A flat lamp cord, 5.4 x 3.4 mm, is pushed and pulled 290 mm through the base each time the arm moves, and this fixed sleeve leads it from the column out to the back. Heights are from the table: the sleeve is held on the axis in an 8.2 mm hole between 25 and 32.5 mm, passes a 12.5 mm bore down to 15.2 mm, stays above felt at 1.5 mm, and meets a bushing of 7 mm bore at 10 mm, which begins 80.6 mm from the axis. Above, a moving tube of 6.5 mm slides inside it, its lower end between 32.5 and 322.5 mm, while the arm's 9.7 mm bore slides outside and a braid in the arm comes down to 437 mm. The yearly number is 3,000.

Nylon tube is smooth for the cord and adds insulation inside a metal column. I use PA6, 8 mm outside with a 0.5 mm wall. The 7 mm bore takes the moving tube with 0.5 mm of play and matches the bushing.

The top is at 430 mm. There it still overlaps the moving tube by 107 mm with the arm up, and stays 7 mm under the braid with the arm down, so the cord never meets its rim.

At the foot the tube is bent warm on a flexible mandrel to a radius of 16 mm, two diameters. The bend starts at 22 mm and dips to 2 mm above the table, just over the felt. It turns 93 degrees, so the 63 mm leg rises toward the bushing and ends about 0.8 mm short of it. How easily the cord feeds round the bend has to be tested.

The model, in OpenSCAD:

```openscad
// Base sleeve.

$fn = 96;

DUCT_D = 8;         // the base sleeve: a nylon tube from the bushing up into the arm
DUCT_WALL = 0.5;
DUCT_BEND_R = 16;
DUCT_BEND = 93;     // its leg rises toward the bushing
DUCT_BEND_Z = 22;   // where the bend starts
DUCT_LEG = 63;      // up to the bushing
DUCT_TOP = 430;     // round the moving tube at every height, and under the arm's braid

eps = 0.01;

// A round bar along the base sleeve's centre line, from its top to its mouth,
// longer by "over" at both ends.
module duct(d, over = 0) {
    translate([0, 0, DUCT_BEND_Z - eps])
        cylinder(d = d, h = DUCT_TOP - DUCT_BEND_Z + eps + over);

    translate([0, DUCT_BEND_R, DUCT_BEND_Z])
        rotate([90, 0, 90]) {
            rotate(180)
                rotate_extrude(angle = DUCT_BEND)
                    translate([DUCT_BEND_R, 0])
                        circle(d = d);

            rotate(180 + DUCT_BEND)
                translate([DUCT_BEND_R, -eps, 0])
                    rotate([-90, 0, 0])
                        cylinder(d = d, h = DUCT_LEG + eps + over);
        }
}

module sleeve() {
    difference() {
        duct(DUCT_D);
        duct(DUCT_D - 2 * DUCT_WALL, over = eps);
    }
}

sleeve();
```
